For 4,000 vacuum pumps a year, this plate closes the rear of the first stage and carries the drive shaft's 14.97 mm journal in a bush 21 mm outside and 10 mm long, its bore slotted from end to end for oil, with a bought lip seal 15 × 25 × 6 between bush and stage. Measured from the shaft axis (x right, y up), the stage's 64 mm bore is centred at (0, −4), a 14 mm gas duct passes at (−37, 22), M6 screws pass at (±24, 42) and (±32, −35), and 6 mm dowels at (±41, −14). A steel rotor turns 0.03 mm from the front face, a flat housing lies behind, with another shaft seal and, in a groove round the duct, a 17 × 2 mm O-ring that seals on the plate's back, and all of it stands in oil at 70 °C, which must reach the bush and both seals but not leak into the stage at up to 1.5 bar.

With a rotor 0.03 mm away, the front face must stay flat and grow little with heat, so the plate is grey iron, sand-cast, milled, bored and ground.

Its 17 mm thickness follows from what it holds: a 6.2 mm recess for the seal, then the 10 mm bush, which ends 0.6 mm inside the back face. The bush is bored after pressing, from the dowel holes, so that the shaft lies true to the stage.

A groove in the front face, 2.5 wide and 1.5 deep, squeezes a 2 mm O-ring by 25%. It runs round bore and duct but inside screws and dowels, so their holes need no sealing.

Up the whole back runs a groove 6 wide and 2 deep. Oil enters it and reaches the bush and the seals on both sides, and trapped air leaves at the top. Two shallow slots at the edges of the front face let a screwdriver part the joint.

The part in OpenSCAD (millimetres):

```openscad
// Inner plate.

$fn = 96;
eps = 0.01;

RING_W = 2.5;
RING_DEPTH = 1.5;
SEAT_LEAD = 0.8;
SEAT_ANGLE = 30;
INNER_T = 17;
BLOCK_HALF = 51;
BLOCK_BOTTOM = -49;
DECK = 50;
BLOCK_DRAFT = 1.1;
BLOCK_TOP_R = 5;
BLOCK_BOTTOM_R = 28;
TIES = [[-24, 42], [24, 42], [32, -35], [-32, -35]];
TIE_D = 6.6;
DOWELS = [[-41, -14], [41, -14]];
DOWEL_D = 6;
BLOCK_RING = [[52.5, 34, 12], [0, -104, 35.5], [-52.5, 34, 12]];  // O-ring 85 x 2, round bore and ports, inside the screws and dowels
PORT_X = 37;
BUSH_D = 21;
BUSH_L = 10;
STAGE_SEAL_D = 25;
STAGE_SEAL_SINK = 6.2;
INLET = [-PORT_X, 22];
DUCT_D = 14;
GROOVE_W = 6;
GROOVE_DEPTH = 2;

function unit(v) = v / norm(v);
function xy(c) = [c[0], c[1]];

// Centre of the arc that rounds corner p, between its neighbours a and b.
function arc_centre(p, a, b, r) =
    let (u = unit(a - p), v = unit(b - p))
    p + unit(u + v) * r / (norm(u - v) / 2);

// Through holes of a piece of the block.
module through(d, points, t) {
    for (p = points)
        translate([p[0], p[1], -1])
            cylinder(d = d, h = t + 2);
}

// Area within (x, y, radius) corners, grown by a margin.
module cornered(corners, grow = 0) {
    n = len(corners);
    hull()
        for (i = [0 : n - 1])
            translate(arc_centre(xy(corners[i]), xy(corners[(i + n - 1) % n]),
                                 xy(corners[(i + 1) % n]), corners[i][2]))
                circle(r = corners[i][2] + grow, $fn = 192);
}

// An O-ring's groove round an outline, down from a level.
module band(corners, level) {
    translate([0, 0, level - RING_DEPTH])
        linear_extrude(RING_DEPTH + eps)
            difference() {
                cornered(corners, RING_W / 2);
                cornered(corners, -RING_W / 2);
            }
}

// A round-ended groove between two points, up from z = 0.
module groove(width, depth, start, end) {
    linear_extrude(depth)
        hull()
            for (p = [start, end])
                translate(p)
                    circle(d = width);
}

// A bore down from a level, with a lead-in chamfer.
module seat(d, depth, level) {
    slope = tan(SEAT_ANGLE);
    translate([0, 0, level - depth])
        cylinder(d = d, h = depth + eps);
    translate([0, 0, level - SEAT_LEAD])
        cylinder(r1 = d / 2, r2 = d / 2 + (SEAT_LEAD + eps) * slope, h = SEAT_LEAD + eps);
}

// The plate's outline, narrowing upwards by the draft angle.
module block_blank(t) {
    top = DECK - 1;
    inset = t * tan(BLOCK_DRAFT);
    hull()
        for (side = [-1, 1]) {
            translate([side * (BLOCK_HALF - BLOCK_TOP_R), top - BLOCK_TOP_R, 0])
                cylinder(r1 = BLOCK_TOP_R, r2 = BLOCK_TOP_R - inset, h = t);
            translate([side * (BLOCK_HALF - BLOCK_BOTTOM_R), BLOCK_BOTTOM + BLOCK_BOTTOM_R, 0])
                cylinder(r1 = BLOCK_BOTTOM_R, r2 = BLOCK_BOTTOM_R - inset, h = t, $fn = 192);
        }
}

difference() {
    block_blank(INNER_T);

    // Tie screw and dowel holes
    through(TIE_D, TIES, INNER_T);
    through(DOWEL_D, DOWELS, INNER_T);

    // O-ring groove and pry slots of the plate's face
    band(BLOCK_RING, INNER_T);
    for (side = [-1, 1])
        translate([0, 0, INNER_T - GROOVE_DEPTH])
            groove(GROOVE_W, GROOVE_DEPTH + eps,
                   [side * (BLOCK_HALF - 4), 41], [side * (BLOCK_HALF + 2), 41]);

    // A lip seal next to the stage, and the bush behind it in the oil
    seat(STAGE_SEAL_D, STAGE_SEAL_SINK, INNER_T);
    seat(BUSH_D, BUSH_L + 2, INNER_T - STAGE_SEAL_SINK);

    through(DUCT_D, [INLET], INNER_T);

    // the groove leads oil up to the bush and its two seals, and their air out at the top
    translate([0, 0, -eps])
        groove(GROOVE_W, GROOVE_DEPTH + eps, [0, DECK + 1], [0, BLOCK_BOTTOM - 2]);
}
```
